Please design the block that lets a panel gripper come off its post as a unit. The post ends in a round tool flange, 102 mm across, whose lower face is the datum. It has a 30 mm pilot bore, four M8 threads 12 deep on a 40 x 72 mm rectangle, and an 8 mm dowel hole 28 mm from the centre, along the 40 side's direction.

The gripper's frame is an upright steel plate, 10 mm thick. Its top edge is 70 mm long, lies 48 mm below the datum, runs in that same direction, and is 3.5 mm off centre. The block stays on the frame for good. A tube coupler sits on the plate's face, on the side to which the plate is off centre, held by two M4 screws from behind. Its side entries, 14 mm across, begin 16 mm below the block; they stand 15 to 21 mm to each side of the middle and 38.5 mm out from the post's axis.

It carries up to 900 N, and a 100 N knock square to the panel, 0.82 m down. The gripper must go back at the same angle each time. 40 a year, indoors.

The block fills the 48 between flange and frame, so it is a plain S355 disc of the flange's own 102 diameter. It is turned from bar, because the pilot and the face must be true to each other, and welded along the frame's top edge.

A 29.96 pilot, 6 high, centres it. The dowel sets the angle, so the gripper goes back as it was. Its hole is a blind one, 16 deep from the flange's side: through the full 48 it would come out at the frame's top edge, 2.5 past the plate's face, and the weld on that side would cross an open hole for 7 mm. An 8 x 24 dowel has 14 in the block and 10 in the flange.

Screws through the full 48 would be needlessly long. Counterbores, 14 across and 28 deep from below, leave 20 to clamp, and M8 x 30 screws then have 10 of thread in the flange. The counterbores stay 20 clear of the frame plate. Two of them lie straight above the coupler's side entries, so the coupler must come off the frame before a key reaches those screws.

The knock makes 82 N·m across the 72 spacing: 82 / 0.072 / 2 = 570 N on a screw, which is little for M8.

CAD program (CadQuery, mm):

```python
"""Tool adapter. z = 0 is its lower face, on the frame's top edge; the flange's face, the datum, lies at z = 48. x runs along that edge."""

import cadquery as cq

CLEAR = {3: 3.4, 4: 4.5, 5: 5.5, 6: 6.6, 8: 9, 10: 11, 12: 13.5, 16: 18}
SLIDE = 0.04
TOOL_D = 102
ADAPTER_T = 48
TOOL_PILOT = 30
TOOL_BOLTS = (40, 72)
TOOL_GRIP = 20
TOOL_SINK_D = 14
DOWEL_D = 8
DOWEL_X = 28
DOWEL_DEPTH = 16  # blind, from the flange's side: the weld on the lower face needs whole metal


def corners_of(width, height):
    return [(x * width / 2, y * height / 2) for x in (-1, 1) for y in (-1, 1)]


pilot = TOOL_PILOT - SLIDE
adapter = (
    cq.Workplane("XY")
    .circle(TOOL_D / 2)
    .extrude(ADAPTER_T)
    .faces("<Z")
    .edges()
    .chamfer(1)
    .faces(">Z")
    .edges()
    .chamfer(2)
    .faces(">Z")
    .workplane(origin=(0, 0, ADAPTER_T))
    .circle(pilot / 2)
    .extrude(6)
    .faces(">Z")
    .edges()
    .chamfer(1)
)
adapter = (
    adapter.faces("<Z")
    .workplane(origin=(0, 0, 0))
    .pushPoints(corners_of(*TOOL_BOLTS))
    .cboreHole(CLEAR[8], TOOL_SINK_D, ADAPTER_T - TOOL_GRIP)
)
adapter = (
    adapter.copyWorkplane(cq.Workplane("XY", origin=(0, 0, ADAPTER_T)))
    .pushPoints([(DOWEL_X, 0)])
    .hole(DOWEL_D, DOWEL_DEPTH)
)

result = adapter
```
